- Joins the starts of a transformer's three low-voltage coils to form the neutral, and passes it on to the neutral terminal's link.
- Datum: the middle coil's bolt.
- Coil bars: copper, 40 wide and 4 thick, upright, bolted on behind with M10 at -280, 0 and 280.
- Neutral link: the same section, bolted on in front with M10 at 228, at the same height.
- Current: up to 361 A continuously, 8 kA for a second in a short circuit.
- In oil at up to about 100 °C; the joints can't be retightened in 25 years.
- One per transformer, 1,000 a year.

All four connections lie on one line, so a straight bar will do. I take 40 x 4 copper, the same width as the bars it meets, so that each lap is a full 40 x 40 square. It carries 361/160 = 2.3 A/mm². In a short circuit 8 kA is 50 A/mm², which warms it by only about 15 K in a second.

The length is 600: the outer bolts stand 560 apart, and half a bar's width follows at each end. Four 11 mm holes take the M10 bolts. The one at 228 lies 52 from its neighbour, so the link and the coil bar, each 40 wide, pass with 12 mm between them.

The bar is sawn from stock and drilled. Tin keeps the contact faces from tarnishing, since nobody will reach these joints again.

CAD program (CadQuery, mm):

```python
"""Neutral bar."""

import cadquery as cq

CLEAR = {4: 4.5, 5: 5.5, 6: 6.6, 8: 9, 10: 11, 12: 13, 16: 17.5, 20: 21}
LIMB_PITCH = 280
LIMB_XS = [(k - 1) * LIMB_PITCH for k in range(3)]
BAR_W, BAR_T = 40, 4
NEUTRAL_LAP_X = 228

bar = (
    cq.Workplane("XY")
    .box(2 * LIMB_PITCH + BAR_W, BAR_T, BAR_W)
    .faces("<Y")
    .workplane(origin=(0, 0, 0))
    .pushPoints([(x, 0) for x in (*LIMB_XS, NEUTRAL_LAP_X)])
    .hole(CLEAR[10])
)

result = bar
```
